Under the heated floor of a culture tray lies a cold steel base, and a layer between them must keep the heat in and support the floor. The gap is 6 mm. The plastic floor above has an opening of 198 × 368 mm, and rests on the layer with a flat frame nearly 6 mm wide around it; a heater at up to 60 °C hangs over that opening. A temperature sensor 14 mm thick rises through the centre, where the base has a 42 mm hole. Two 2 mm wires come down from the heater 55 mm to the right of the centre, and run rearward from 172 to 214 mm behind it. The tray carries 50 N of liquid; 400 trays are built a year.

Heat and a light load call for a sheet of foam, 6 mm thick to fill the gap. A steel-rule die cuts the outline and openings in one stroke, so the shape stays flat with plain edges.

It measures 218 × 388 mm. That reaches 4 mm beyond the frame by which the plastic floor rests on it, so the frame is supported across its full width. With 50 N on about 6,600 mm² the pressure is 8 kPa. Soft cushion foam sinks by 40% at about 4 kPa, so it won't do. Closed-cell cross-linked polyethylene foam of about 30 kg/m³ takes some 40 kPa before it gives by a quarter of its thickness, and it stands 60 °C.

The centre hole is 44 mm wide, 1 mm larger all round than the one in the base, so the foam doesn't lap over the base's edge if it is laid slightly off. A slot 10 mm wide opens through the rear edge where the heater's wires come down. They lie in it without being pressed between floor and base.

The part in build123d (millimetres):

```python
"""Insulation."""

from build123d import *

PLUG = dict(x=55, y=214, socket=(60, 36, 20), ear=(22, 198), plug=(36, 12, 9), screw_x=12, sunk=3.5)
HEAT_PLATE = dict(x=105, y=190, thick=1.5, r=8, lap=6, hole=42, edge_r=1)
FOAM = 6


def heater_outline(grow=0.0):
    with BuildSketch() as sketch:
        RectangleRounded(2 * (HEAT_PLATE["x"] + grow), 2 * (HEAT_PLATE["y"] + grow), max(HEAT_PLATE["r"] + grow, 5))
    return sketch.sketch


def heater_layer(grow, hole, thick):
    with BuildPart() as layer:
        with BuildSketch():
            add(heater_outline(grow))
            Circle(hole / 2, mode=Mode.SUBTRACT)
        extrude(amount=thick)
    return layer.part


with BuildPart() as foam:
    add(heater_layer(4, HEAT_PLATE["hole"] + 2, FOAM))
    with BuildSketch():
        with Locations((PLUG["x"], HEAT_PLATE["y"])):
            SlotOverall(50, 10, rotation=90)  # way for the heater's wires
    extrude(amount=FOAM, mode=Mode.SUBTRACT)

result = foam.part
```
